The upright tail fin of an underwater vehicle carries a thruster and an aerial mast. Positions are (u aft of the tail seam, v above the axis). Its root enters a 6.5 mm slot, u = 168 to 525, with its floor at v = 17.5 and M8 bolts at v = 26.5, u = 200, 280, 360 and 445. The 90 mm thruster's axis passes (536, 191), falling 15° aft; it reaches 179 mm forward, and its connector, 80 to 122 mm forward, 66 mm inboard. M6 bolts hold it 56 mm either side of its axis, 42 and 64 mm forward. Other screws: mast M4 (535, 472), (549, 472); cap M6 (560, 442), (440, 405); cable guard M4 (200, 218), (258, 291); bracket M5 (207, 191), (250, 182); cable tie M5 (345, 62); anode M4 (534, 252). Crew push 200 N sideways at v = 510. Three a year, in sea water.

All the neighbours lie in or against one plane, so the fin is a flat plate: 6 mm aluminium 6061-T6, laser-cut, drilled in a jig and anodised. The anode's seat and all bolted faces are masked from the anodising, which insulates, and bedded in conductive jointing paste, so that the zinc protects the fin and what is bolted to it. It slips into the 6.5 mm slot and is bolted against one cheek.

The thruster needs a cut-out 91 mm wide, open at the trailing edge so that the thruster slides in from behind. A side notch clears the connector, and a narrow slot ahead clears the thruster's front end. The connector would catch on the plate behind its notch, so the thruster goes in turned 60° about its axis and is turned back once it is home.

This leaves the upper part joined to the root by a neck 116 mm wide ahead of the thruster, which is the weak section. The push acts about 333 mm from it: 200 × 333/(116 × 6²/6) = 96 MPa, against 240 MPa yield. A 3 mm plate would see four times that and bend for good.

The leading edge is swept along the cable guard. Bracket, cable tie and anode screw into threads in the plate; the rest pass through clearance holes.

The part in build123d (millimetres):

```python
"""Upper fin."""

from collections import namedtuple
from math import cos, radians, sin
from build123d import *

Z = Vector(0, 0, 1)
SIDES = (-1, 1)
PITCH = {3: 0.5, 4: 0.7, 5: 0.8, 6: 1, 8: 1.25, 10: 1.5, 12: 1.75, 16: 2}  # ISO 261 coarse
CLEAR = {3: 3.4, 4: 4.5, 5: 5.5, 6: 6.6, 8: 9, 10: 11, 12: 13.5, 16: 17}  # ISO 273
SUNK_HEAD = 2.24  # ISO 10642, in diameters
Bore = namedtuple("Bore", "at along d depth tap pitch thread sink flat", defaults=(0, 0, 0, 0, False))


def passing(at, along, screw, depth, sunk=False):
    """A clearance hole through depth."""
    return Bore(Vector(at), along, CLEAR[screw], depth + 1, sink=round(SUNK_HEAD * screw, 2) * sunk)


def tapped(at, along, d, length, pitch=None, depth=None):
    pitch = pitch or PITCH[d]
    return Bore(Vector(at), along, round(d - pitch + 0.01, 1), depth or length + 2.5 * pitch, d, pitch, length)


def polar(r, angle, z=0):
    return Vector(r * cos(radians(angle)), r * sin(radians(angle)), z)


POD_D, POD_ANGLE, POD_U, POD_V = 90, 15, 536, 191
POD_TIP = -170
STROKE_IN = 9
STROKE_OUT = 3
STEM_STOP = -165
STEM_HEAD = STEM_STOP - STROKE_IN
STEM_END = STEM_HEAD - 2
ELBOW_Z = -111
LUG = (22, 8, 72)
LUG_FOOT = 44.9
LUG_SCREW_R, LUG_SCREW_Z = LUG_FOOT + LUG[0] / 2, (-64, -42)
POD_ANODE_AT = (58, -18)
FIN_T = 6
FIN_ROOT_V = 17.5
FIN_BOLT_V = 26.5
UPRIGHT_BOLT_U = (200, 280, 360, 445)
FIN_TIE = (345, 62)
TRAILING_ROOT = [(510, FIN_ROOT_V), (540, 145)]
GUARD_FOOT, GUARD_SWEEP, GUARD = (164, 206), 39, (215, 25, 16)  # the cable guard on the upper fin's leading edge
GUARD_WAY = 14
GUARD_PLACE = Pos(*GUARD_FOOT) * Rot(0, 0, 90 - GUARD_SWEEP)
GUARD_SCREWS = [passing((x, -20, GUARD[2] / 2), -Z, 4, 6, sunk=True) for x in (32, 125)]


def leading_edge(along, behind):
    return tuple((GUARD_PLACE * Pos(along, -behind)).position)[:2]


UPPER_FIN = [(175, FIN_ROOT_V), *TRAILING_ROOT, (563, 243), (590, 350), (582, 485), (525, 485), leading_edge(235, GUARD_WAY), leading_edge(0, GUARD_WAY)]
BRACKET_T = 4
BRACKET_FIN_SCREWS = [passing((*p, BRACKET_T), -Z, 5, BRACKET_T, sunk=True) for p in ((207, 191), (250, 182))]
MAST_U = 542
MAST_SCREWS = [(MAST_U + s * 7, 472) for s in SIDES]
FIN_CAP_SCREWS = [(560, 442), (440, 405)]
POD_PLACE = Plane((POD_U, POD_V, 0), x_dir=polar(1, 90 - POD_ANGLE), z_dir=polar(1, -POD_ANGLE)).location


def fin_holes(bolts, others=(), anode_side=1):
    def by_pod(x, z):
        return tuple((POD_PLACE * Pos(x, 0, z)).position)[:2]

    lugs = [(by_pod(s * LUG_SCREW_R, z), 6) for s in SIDES for z in LUG_SCREW_Z]
    screws = [passing((*p, FIN_T / 2), -Z, d, FIN_T) for p, d in [*(((u, FIN_BOLT_V), 8) for u in bolts), *lugs, *others]]
    return screws + [tapped((*p, FIN_T / 2), -Z, d, FIN_T + 2) for p, d in ((FIN_TIE, 5), (by_pod(anode_side * POD_ANODE_AT[0], POD_ANODE_AT[1]), 4))]


UPPER_FIN_HOLES = fin_holes(UPRIGHT_BOLT_U, [*((leading_edge(h.at.X, -h.at.Y), 4) for h in GUARD_SCREWS), *((p, 4) for p in MAST_SCREWS), *((p, 6) for p in FIN_CAP_SCREWS)])
UPPER_FIN_HOLES += [tapped((h.at.X, h.at.Y, FIN_T / 2), -Z, 5, FIN_T + 2) for h in BRACKET_FIN_SCREWS]


def outline(points, plane=Plane.XY, corners=0):
    """A closed sketch; a third number is the radius of a clockwise arc that ends at its point."""
    with BuildSketch(plane) as sketch:
        with BuildLine():
            for a, b in zip(points, [*points[1:], points[0]]):
                RadiusArc(a[:2], b[:2], b[2]) if len(b) == 3 else Line(a[:2], b)
        make_face()
        if corners:
            fillet(sketch.vertices(), corners)
    return sketch.sketch


def drill(holes):
    tools = []
    for h in holes:
        r = h.d / 2
        wall = h.tap / 2 or r
        mouth = [(h.sink / 2, 0), (wall, h.sink / 2 - wall)] if h.sink else [(wall, 0)]
        if h.tap:
            mouth += [(wall, h.thread), (r, h.thread)]
        shape = outline([(0, 0), *mouth, (r, h.depth), (0, h.depth + (0 if h.flat else 0.6 * r))], Plane.XZ)
        tools.append(Plane(h.at, z_dir=h.along) * Solid.revolve(shape.face(), 360, Axis.Z))
    if tools:
        add(tools, mode=Mode.SUBTRACT)


points = UPPER_FIN
holes = UPPER_FIN_HOLES

# The edges are rounded by hand before anodising; they are drawn square
r = POD_D / 2 + 0.5
stem = [(8, POD_TIP - 2, 47), (8, STEM_END - STROKE_OUT - 2), (-8, STEM_END - STROKE_OUT - 2), (-8, POD_TIP - 2)]
seat = [(r, 80), (r, ELBOW_Z - 13), *stem, (-r, ELBOW_Z - 13, 47), (-69, ELBOW_Z - 13), (-69, ELBOW_Z + 33), (-r, ELBOW_Z + 33), (-r, 80)]
with BuildPart() as piece:
    extrude(outline(points, corners=3), amount=FIN_T / 2, both=True)
    extrude(outline(seat, Plane(POD_PLACE * Rot(90, 0, 0))), amount=FIN_T, both=True, mode=Mode.SUBTRACT)
    drill(holes)

result = piece.part
```
